Coolant must not get in under a motor's power receptacle. The seal lies in a round recess in an aluminium housing, 53.5 in diameter and 1.2 deep, concentric with a bore of 46.

The receptacle's flat flange closes on the housing metal to metal, with four M4 screws on a 44.45 mm square, centred on the bore. Its back, 44 in diameter, passes down through the bore. The joint sees oil and coolant outside and up to 100 °C. It is opened now and then to resolder a lead. We need 1,500 a year.

Since the flange closes on metal, the squeeze depends only on thickness. Sheet of 1.5 mm in a recess of 1.2 is squeezed by a fifth, enough to seal without crushing the rubber. NBR withstands the oil and the temperature.

The ring is 53 outside, so it drops into the recess with 0.25 mm all round. It is 47 inside, which keeps it on the recess's floor and off the edge of the 46 bore. That leaves a band 3 mm wide.

Rubber changes shape but hardly volume, so it needs somewhere to go. The ring holds 707 mm³. The recess, measured in to the receptacle's 44 back, offers about 870.

The screws lie outside the ring, so it needs no holes. A plain ring is cut from sheet on a steel-rule die, which costs little to make.

The part in FreeCAD (millimetres):

```python
"""Power gasket."""

import FreeCAD as App
import Part
from FreeCAD import Vector

GASKET_T = 1.5
POWER_GASKET = (47, 53)


def ring(bore, outside, length, z=0):
    base = Vector(0, 0, z)
    return Part.makeCylinder(outside / 2, length, base).cut(Part.makeCylinder(bore / 2, length, base))


result = ring(*POWER_GASKET, GASKET_T)
Part.show(result)
```
